A toy robot's right leg is a hollow limb split lengthwise; this is the half facing the other leg. Positions are (y backwards, z above the floor); depths count inward from the split.

- Outer half: screw bosses with 4 mm spigots, 1.2 high, at (−12.5, 164), (0.4, 109), (13, 48.2).
- Hip (3, 158): 4 mm shaft. A crank seats at depth 19.7, with 4 mm dogs, 3.6 long, 5.2 ahead and behind, and a screw 5.2 above. Motor wires with a 4.25 × 3.2 plug pass 5.2 below.
- A 6.8 mm sleeve passes through at (−12, 152) and ends at depth 19.2. It must stop the leg at ±10°.
- Ankle (13, 38): 3 mm pin ending at depth 18.8; the foot's side lies at 12.5. A cover has 3 mm pegs 7 ahead and behind.
- Knee guard: 3 mm pegs at (−5.5, 113) and (−5.5, 105).
- Foot load 30 N, 120 below the hip.
- 100,000 a year.

Nearly everything this half carries enters square to the split, so it is an ABS shell, moulded with a straight pull and 1.6 mm walls, thickened only where load comes in. The pad on the shin's front, round (−17, 60), carries none: solid, it would be up to 4 mm thick and sink, so it is cored from the split to 1.6 mm walls.

At the hip a 3.8 mm pad takes the crank's dogs. Each presses with 30 × 120/10.4 = 346 N, which a plain wall would bear at more than twice the pressure. The wires have a 4.8 × 3.6 mm opening that passes their plug.

The sleeve runs in a slot 12.7 mm long: 2 × 16.2 mm × 0.175 rad of travel, plus the sleeve and 0.25 of play. Its ends are the leg's stops. At the lower end the thigh swells past the sleeve's tip, which would meet only 1 to 2 mm of a wall 3 mm thick: the 223 N of a shoved foot would give up to 223/(6.8 × 1) = 33 MPa, too near the 40 or so at which ABS yields. So a thick rim round the slot reaches in to depth 16 all round, and the sleeve bears on 3.2 mm at the lower end. At the upper end the thigh's outer face lies at depth 18.6, which leaves 2.6 mm: 223/(6.8 × 2.6) = 13 MPa at most. Where the rim stands in from the plain wall, its two sides hold its end like a strap, at 223/(2 × 1.45 × 3.6) = 21 MPa.

The ankle bore is blind and ends at 19.0, so the closed leg traps the pin without a clip. A small raised disc outside keeps 1.5 mm of plastic over its end. Screw heads sink into 5 mm wells.

The part in build123d (millimetres):

```python
"""Right leg inner, lying on its split: X is the brief's y, Y its z, and Z the depth from the split."""

import math
from bisect import bisect
from functools import cache
from build123d import *

WALL = 1.6
CORNER_R = WALL / 2
DRAFT, PIN_DRAFT, SHUT_OFF = 1.5, 0.7, 3  # of walls, of pins, and where the mould's halves shut on each other, as beside an opening
PLAY = 0.2  # on the diameter of a running fit
SEAT_GAP = 0.1  # under glued trim and round its pegs
PEG_D = 3.0
PILOT_D, CLEAR_D, BOSS_D, WELL_D, TUBE_D = 1.8, 2.6, 4.8, 5.0, 7.6
SPIGOT_D, SPIGOT_H = 4.0, 1.2  # each screw boss locates in the tube of the other half
SCREW_SEAT = SPIGOT_H + 0.1 + WALL
SHAFT_D = 4.0
PIVOT_D = 3.0
SEAM_DEPTH = 0.5
TORSO_Y = 3  # parting of the torso; hips and shoulders lie in it
HIP_Z = 158
HIP_SWING = 10
KNEE = (-1.5, 109)
ANKLE = (13, 38)
LEG_X, KNEE_X, FOOT_X = 36, 40, 42.5  # partings of leg, knee guard and foot
THIGH = {1: ((104, -21, 5, 11, 4, 4, 4, 4), (113, -29.5, 9.5, 16, 6, 5, 5, 4), (123, -34, 12, 16.5, 7, 5, 6, 4), (141, -34.5, 17.5, 14.5, 6, 4, 6, 4), (152, -32, 19, 12.5, 6, 4, 6, 4),
             (162, -26, 18.5, 10, 6, 4, 5, 4), (169, -17, 15.5, 7.5, 5, 3, 4, 3), (172.5, -8, 10.5, 4.5, 3, 2, 3, 2)),
         -1: ((104, -21, 5, 9, 4, 4, 4, 4), (113, -29.5, 9.5, 12, 9, 6, 5, 4), (123, -34, 12, 16, 13, 9, 7, 5), (141, -34.5, 17.5, 24, 16, 9, 9, 6), (152, -32, 19, 19, 11, 5, 5, 3),
              (162, -26, 18.5, 19, 9, 6, 4, 3), (169, -17, 15.5, 16.5, 6, 5, 4, 3), (172.5, -8, 10.5, 12, 4, 3, 3, 3))}  # outer and inner half
SHIN = {1: ((22, -22, 43, 30.3, 17, 13, 13, 12), (36, -22, 42, 30, 17, 13, 13, 12), (43, -21.5, 40, 28.8, 16, 12, 12, 11), (50, -16.5, 37, 27.2, 14, 11, 12, 11), (58, -14, 36, 26.3, 14, 11, 12, 11),
            (69, -15.5, 36.5, 29, 20, 13, 14, 12), (81, -21, 35, 32, 29, 17, 15, 13), (89, -24, 31.5, 30.5, 33, 18, 13, 12), (97, -25.5, 25, 22.5, 32, 11, 9, 7), (106, -25.5, 16.5, 19, 20, 6, 6, 5), (114, -25, 13, 14, 12, 4, 4, 3)),
        -1: ((22, -22, 43, 19, 17, 13, 13, 12), (36, -22, 42, 18.7, 17, 13, 13, 12), (43, -21.5, 40, 18, 16, 12, 12, 11), (50, -16.5, 37, 17, 14, 11, 12, 11), (58, -14, 36, 16.6, 14, 11, 12, 11),
             (69, -15.5, 36.5, 20, 20, 13, 14, 12), (81, -21, 35, 23.7, 29, 17, 15, 13), (89, -24, 31.5, 22.5, 33, 17, 13, 12), (97, -25.5, 25, 14.5, 32, 10, 9, 7), (106, -25.5, 16.5, 11.5, 20, 6, 6, 5), (114, -25, 13, 9, 12, 4, 4, 3))}
PLUG_WAY = (4.8, 3.6)  # passes a two-pole plug: PicoBlade, 4.25 x 3.2, or JST ZH, 4.5 x 3.4
HIP = (TORSO_Y, HIP_Z)
LINK_OFFSET = (-15, -6)  # the short side of each leg's parallelogram
LINK_TOP, LINK_FOOT = ((p[0] + LINK_OFFSET[0], p[1] + LINK_OFFSET[1]) for p in (HIP, ANKLE))
SLEEVE_D = 6.8
HIP_SHAFT_LENGTH = 88
LINK_SHAFT_LENGTH = 90
ANKLE_PIN_LENGTH = 49
HIP_FACE_X = 16.3
HIP_DRUM_D = 15
HIP_BOLT_R = 5.2
DOG_D = 4
HIP_PAD = 3.8
SKIRT = [(-30, 46), (-20, 42.5), (-10, 37.5), (0.5, 31.5), (25, 31.5), (29.5, 35.6), (52, 36.5), (52, 10), (-30, 10)]  # what lies under the shin
CHEEK_D = 27
CHEEK_H = 25.2
CAP_PEG_U = 7
TONGUE_H, SHIN_X = 19, 41.7
LEG_SCREWS = [(-12.5, 164), (0.4, 109), (13, 48.2)]  # behind pelvis, knee cap and ankle cap
CALF_SCOOP = [(-12, 87.6), (-1, 91), (15, 84.6), (19, 91), (10, 99.4), (-12, 99)]
KNEE_BLOCK, LEG_NOTCH_H = (6, 17.6, 104.6, 114.6), 3.4  # behind the knee: u0, u1, v0, v1; height of the notches there and behind the hip
GUARD_PEGS, GUARD_SEAT = [(-5.5, 113), (-5.5, 105)], 18
SHIN_PAD = ((51.5, -13.5, -8, 6.4, 2, 1), (56, -20, -8, 9, 6, 3.6), (64, -20.7, -8, 8.6, 6, 3.6), (71.5, -15, -8, 5.8, 3, 1.4))  # its heights count from the pad's middle
THIGH_PEGS = [(-21, 136), (-3, 134)]
KNEE_CAP_D = 25.4


def tan(angle):
    return math.tan(math.radians(angle))


def polar(r, angle, about=(0, 0)):
    return about[0] + r * math.cos(math.radians(angle)), about[1] + r * math.sin(math.radians(angle))


def inset(points, by):
    """The polygon with all its sides moved in."""
    pairs = list(zip(points, [*points[1:], points[0]]))
    way = math.copysign(1, sum(a[0] * b[1] - a[1] * b[0] for a, b in pairs))
    normals = [Vector(a[1] - b[1], b[0] - a[0]).normalized() * way for a, b in pairs]
    moved = [Vector(*p) + (m + n) * (by / (1 + m.dot(n))) for p, m, n in zip(points, [normals[-1], *normals], normals)]
    return [(p.X, p.Y) for p in moved]


def prism(points, h0, h1, draft=1.0, at=None):
    """A drafted prism with this outline at height `at`; a positive draft narrows it upward."""
    at = h0 if at is None else at
    return Solid.make_loft([Wire.make_polygon([(u, v, h) for u, v in inset(points, (h - at) * tan(draft))]) for h in (h0, h1)], ruled=True)


def slab(u0, u1, v0, v1, h0, h1, draft=0.0, at=None):
    return prism([(u0, v0), (u1, v0), (u1, v1), (u0, v1)], h0, h1, draft, at)


def post(place, d, h0, h1, draft=0.0, at=None):
    """A round post, d across at height `at`; a positive draft narrows it upward."""
    r0, r1 = (d / 2 - (h - (h0 if at is None else at)) * tan(draft) for h in (h0, h1))
    base = Plane((*place, h0))
    return Solid.make_cone(r0, r1, h1 - h0, base) if draft else Solid.make_cylinder(r0, h1 - h0, base)


def oval(place, length, width, h0, h1, draft=0.0, angle=0, at=None):
    """A post with round ends, its length along u unless turned."""
    def outline(h):
        r, c = width / 2 - (h - (h0 if at is None else at)) * tan(draft), (length - width) / 2
        return Wire([Edge.make_line((-c, -r, h), (c, -r, h)), Edge.make_three_point_arc((c, -r, h), (c + r, 0, h), (c, r, h)),
                     Edge.make_line((c, r, h), (-c, r, h)), Edge.make_three_point_arc((-c, r, h), (-c - r, 0, h), (-c, -r, h))])
    return Pos(*place) * Rot(0, 0, angle) * Solid.make_loft([outline(h0), outline(h1)], ruled=True)


def turned(profile):
    """The (r, z) profile revolved about Z."""
    return Solid.revolve(Face(Wire.make_polygon([(r, 0, z) for r, z in profile])), 360, Axis.Z)


def row_at(rows, v, ruled):
    """The section at v, on curves through the rows that never overshoot them."""
    k = min(max(bisect([r[0] for r in rows], v) - 1, 0), len(rows) - 2)
    rates = [[(q - p) / (b[0] - a[0]) for p, q in zip(a, b)] for a, b in zip(rows, rows[1:])]
    slopes = [rates[0], *([2 * p * q / (p + q) if p * q > 0 else 0 for p, q in zip(a, b)] for a, b in zip(rates, rates[1:])), rates[-1]]
    step = rows[k + 1][0] - rows[k][0]
    t = (v - rows[k][0]) / step
    if ruled or not 0 <= t <= 1:
        return [a + (b - a) * t for a, b in zip(rows[k], rows[k + 1])]
    return [(1 + 2 * t) * (1 - t) ** 2 * a + t * (1 - t) ** 2 * step * p + t * t * (3 - 2 * t) * b + t * t * (t - 1) * step * q
            for a, b, p, q in zip(rows[k], rows[k + 1], slopes[k], slopes[k + 1])]


def section(row, soft, drafts, leans, base, place):
    """Flank, bevel, crown, bevel and flank as five arcs. soft: 0 leaves them flat, 1 blends them."""
    _, u0, u1, h, a0, d0, a1, d1, fall = row
    in0, in1 = (min((h - d - base) * tan(draft + lean), 0.6 * a) for d, a, draft, lean in zip((d0, d1), (a0, a1), drafts, leans))
    corners = [Vector(u0, base), Vector(u0 + in0, h - d0), Vector(u0 + a0, h), Vector(u1 - a1, h - fall), Vector(u1 - in1, h - d1), Vector(u1, base)]
    sides = [b - a for a, b in zip(corners, corners[1:])]
    heads = [math.atan2(s.Y, s.X) for s in sides]
    turns = [max(a - b, 0.02) * soft for a, b in zip(heads, heads[1:])]
    shares = [0.15, 0.65, 0.35, 0.85]
    starts = [max(math.radians(90 - drafts[0]) - heads[0], 0.003), *(t * (1 - s) for t, s in zip(turns, shares))]
    ends = [*(t * s for t, s in zip(turns, shares)), max(heads[-1] + math.radians(90 - drafts[1]), 0.003)]
    arcs = []
    for a, side, head, p, q in zip(corners, sides, heads, starts, ends):
        p, q = min(p, 3 * q), min(q, 3 * p)
        reach = side.length * math.sin(q) / math.sin(p + q) if soft else 0
        arcs.append([a, a + Vector(math.cos(head + p), math.sin(head + p)) * reach, a + side] if soft else [a, a + side])
    crown = max((1 - t) ** 2 * arcs[2][0].Y + 2 * t * (1 - t) * arcs[2][1].Y + t * t * arcs[2][-1].Y for t in (0, 0.25, 0.5)) if soft else h
    arcs = [[place(p.X, base + (p.Y - base) * (h - base) / (crown - base)) for p in arc] for arc in arcs]
    return Wire([*(Edge.make_bezier(*arc) if soft else Edge.make_line(*arc) for arc in arcs), Edge.make_line(arcs[-1][-1], arcs[0][0])])


@cache
def skin(rows, wall=0.0, soft=0.4, leans=(3, 3), ruled=False, swap=False, past=(0, 0)):
    """Half a limb, lofted through its rows. A wall gives the room inside it, a negative one a raised layer.
    past: how far the room runs out of each end. swap: the rows run along u."""
    rows = [(r[0], -r[1], r[1], *r[2:], *r[3:], 0) if len(r) == 5 else (*r, 0)[:9] for r in rows]
    v0, v1 = rows[0][0] + (-past[0] or wall), rows[-1][0] - (-past[1] or wall)
    steps = [k / 15 for k in range(16)]
    stations = [v0, *(r[0] for r in rows[1:-1]), v1] if ruled else [v0 + (v1 - v0) * (t - 0.09 * math.sin(2 * math.pi * t)) for t in steps]
    wires = []
    for v in stations:
        row, reach = row_at(rows, v, ruled), 1.5
        slopes = [min(math.hypot(1, (b - a) / (2 * reach)), 2.2) for a, b in zip(row_at(rows, v - reach, ruled)[1:4], row_at(rows, v + reach, ruled)[1:4])]
        u0, u1, h = row[1] + wall * slopes[0], row[2] - wall * slopes[1], row[3] - wall * slopes[2]
        wide, high = (u1 - u0) / (row[2] - row[1]), h / row[3]
        row = (v, u0, u1, h, row[4] * wide, row[5] * high, row[6] * wide, row[7] * high, row[8] * high)
        tilt = tan(DRAFT) * (1 - 2 * (v - v0) / (v1 - v0))
        place = lambda u, z: (v + z * tilt, u, z) if swap else (u, v + z * tilt, z)
        wires.append(section(row, soft, [DRAFT * s for s in slopes[:2]], leans, -1 if wall > 0 else 0, place))
    return Solid.make_loft(wires, ruled=ruled)


def stands_out(edge, room):
    """Whether this edge of a room is an inside corner of the shell."""
    spot = edge @ 0.5
    normals = [face.normal_at(spot) for face in room.faces() if edge in face.edges()]
    return len(normals) == 2 and normals[0].get_angle(normals[1]) > 25 and not room.is_inside(spot + (normals[0] - normals[1]).normalized() * 0.05)


def rounded(room, r=CORNER_R, only_corners=False):
    """A room with its edges rounded, so that the walls and webs round it meet in a radius."""
    return Compound([part.fillet(r, [edge for edge in part.edges() if edge.center().Z > 0 and (not only_corners or stands_out(edge, part))]) for part in room.solids()])


def lifted(body, by):
    return Pos(0, 0, by) * body


def cut(*tools):
    add([s for tool in tools for s in tool.solids()], mode=Mode.SUBTRACT, clean=False)


def join(*bodies):
    add([s for body in bodies for s in body.solids()], clean=False)


def boss(place, h0=-2, d=BOSS_D):
    return post(place, d, h0, 50, -PIN_DRAFT, max(h0, 0))


def pilot(place, h1, h0=-3):
    """The hole in which a screw forms its thread."""
    return post(place, PILOT_D, h0, h1, PIN_DRAFT, max(h0, -1) + 4)


def spigot(place):
    return turned([(0, -SPIGOT_H), (SPIGOT_D / 2 - 0.3, -SPIGOT_H), (SPIGOT_D / 2, 0.3 - SPIGOT_H), (SPIGOT_D / 2, 0.5), (0, 0.5)]).moved(Pos(*place))


def tube(place):
    return boss(place, d=TUBE_D)


def well(place):
    return post(place, WELL_D, SCREW_SEAT, 50, -PIN_DRAFT)


def screw_way(place):
    """The recess for the other half's spigot and the screw's clearance hole."""
    r = (SPIGOT_D + PLAY) / 2
    return turned([(0, -3), (r, -3), (r, SPIGOT_H + 0.1), (CLEAR_D / 2, SPIGOT_H + 0.1), (CLEAR_D / 2, SCREW_SEAT + 0.5), (0, SCREW_SEAT + 0.5)]).moved(Pos(*place))


def bore(place, d, h0, h1, at=None):
    """A hole from below with a lead-in where it opens at h0, d across at its far end or at height `at`."""
    r0, r1 = (d / 2 + ((h1 if at is None else at) - h) * tan(PIN_DRAFT) for h in (h0, h1))
    return turned([(0, h0 - 2.5), (r0 + 0.3, h0 - 2.5), (r0 + 0.3, h0), (r0, h0 + 0.3), (r1, h1), (0, h1)]).moved(Pos(*place))


def shell(outside, inside):
    with BuildPart() as piece:
        join(outside)
        cut(inside)
    return piece.part


def plug_way(h0, h1):
    u, v = (size / 2 for size in PLUG_WAY)
    return slab(-u, u, -v, v, h0, h1, 0.6, h1)


def thigh(half, wall=0.0):
    return skin(THIGH[half], wall, 0.4)


def shin(half, wall=0.0):
    return skin(SHIN[half], wall, 0.4, (4, 4), past=(bool(wall), 0))


def from_leg(x, h, half):
    """A height over the plane x, as a height over the leg's parting."""
    return h + half * (x - LEG_X)


def shin_pad(half, wall=0.0):
    rows = [(v, u0, u1, from_leg(SHIN_X - 1, h, half), a0, min(d0, 0.4 * from_leg(SHIN_X - 1, h, half)), 1, 0.3) for v, u0, u1, h, a0, d0 in SHIN_PAD]
    return skin(tuple(rows), wall, 0.3)


def hip_points():
    """Round the hip's axis: the crank's screw, the way for the motor's wires and the two dogs."""
    return [polar(HIP_BOLT_R, angle, HIP) for angle in (90, 270, 0, 180)]


@cache
def leg_outside(half):
    cheek, knee = from_leg(SHIN_X, CHEEK_H, half), from_leg(KNEE_X, GUARD_SEAT - 0.1, half)
    with BuildPart() as body:
        join(shin(half))
        cut(prism(SKIRT, -1, 40, -1, 0))
        cut(prism(CALF_SCOOP, 6, 40, -2, 22) - lifted(shin(half), -SEAM_DEPTH))
        join(post(ANKLE, CHEEK_D, 0, cheek, 1, cheek), post(ANKLE, 6.6, cheek - 0.5, cheek + 1, 2, cheek))
        join(thigh(half))
        join(shin_pad(half), slab(*KNEE_BLOCK, 0, from_leg(SHIN_X - 2, 10, half), 1.5), post(KNEE, 18, 6, knee, 1, knee))
        if half > 0:
            join(*(spigot(p) for p in LEG_SCREWS))
        else:
            join(post(HIP, HIP_DRUM_D + 2, 15, LEG_X - HIP_FACE_X, 1))
            cut(post(KNEE, KNEE_CAP_D + 0.6, knee - 0.3, 30, -20) - post(KNEE, 17, 0, 31), *(well(p) for p in LEG_SCREWS))
    return body.part


@cache
def leg_inside(half):
    cheek, knee = from_leg(SHIN_X, CHEEK_H, half), from_leg(KNEE_X, GUARD_SEAT - 0.1, half)
    (screw, wires, *dogs), across_link = hip_points(), math.degrees(math.atan2(LINK_OFFSET[1], LINK_OFFSET[0])) + 90
    with BuildPart() as body:
        join(shin(half, WALL))
        join(thigh(half, WALL))
        join(post(ANKLE, CHEEK_D - 2 * WALL, -1.5, cheek - WALL, 1, cheek), rounded(post(KNEE, 18 - 2 * WALL, 3, knee - WALL, 1, knee), only_corners=True),
             slab(7, 16, 106.2, 113, -1.5, from_leg(SHIN_X - 2, 8.4, half), 1.5, 0))
        cut(boss(ANKLE, from_leg(FOOT_X, TONGUE_H + 0.25, half), 6.6))
        join(shin_pad(half, WALL))
        if half > 0:
            cut(*(boss(p) for p in LEG_SCREWS), boss(HIP, 1, 7.4), oval(LINK_TOP, 9, 1.4, LINK_SHAFT_LENGTH / 2 - LEG_X + 0.3, 14, -1, across_link))  # the rib keeps the link on its shaft
            join(*(pilot(p, depth) for p, depth in zip(LEG_SCREWS, (7.6, 18, 19))), bore(HIP, SHAFT_D + 0.15, 1, HIP_SHAFT_LENGTH / 2 - LEG_X + 0.3))
            join(*(post(p, PEG_D + 2 * SEAT_GAP, 10, 20) for p in THIGH_PEGS))
        else:
            face = LEG_X - HIP_FACE_X
            cut(oval(LINK_TOP, 16, 10.4, 16, 30, -3, across_link, 17), boss(HIP, face - HIP_PAD, HIP_DRUM_D + 1))  # the slot's rim reaches in past the sleeve's tip all round
            join(post(HIP, HIP_DRUM_D + 0.2, 12, face - HIP_PAD))
            cut(post(KNEE, KNEE_CAP_D + 3, knee - 0.2 - WALL, 30, -20), *(tube(p) for p in LEG_SCREWS))
            join(*(screw_way(p) for p in LEG_SCREWS), *(post(p, d, 14, 26) for p, d in ((HIP, SHAFT_D + 0.15), (screw, CLEAR_D), *((p, DOG_D + 0.1) for p in dogs))))
            join(Pos(*wires) * plug_way(14, face + 0.5))
            swing = math.hypot(*LINK_OFFSET) * math.radians(HIP_SWING)  # the slot's ends stop the leg
            join(oval(LINK_TOP, 2 * swing + SLEEVE_D + 0.25, SLEEVE_D + 0.7, 12, 28, angle=across_link))
        join(bore(ANKLE, PIVOT_D + 0.1, from_leg(FOOT_X, TONGUE_H + 0.25, half), from_leg(SHIN_X, ANKLE_PIN_LENGTH / 2 + 0.2, half)))  # blind: the two halves shut the ankle pin in
        join(*(post((ANKLE[0] + u, ANKLE[1]), PEG_D + PLAY, cheek - 4, 35) for u in (-CAP_PEG_U, CAP_PEG_U)),
             *(post(p, PEG_D + PLAY, knee - 4, 30) for p in GUARD_PEGS))
        join(slab(13.4, 20, 110.8, 118, -1.5, LEG_NOTCH_H, SHUT_OFF, 0), slab(15, 21, 159.4, 163.6, -1.5, LEG_NOTCH_H, 1, 0))  # the notches behind knee and hip
    return body.part


@cache
def leg_shell(half):
    return shell(leg_outside(half), leg_inside(half))


result = leg_shell(-1)
```
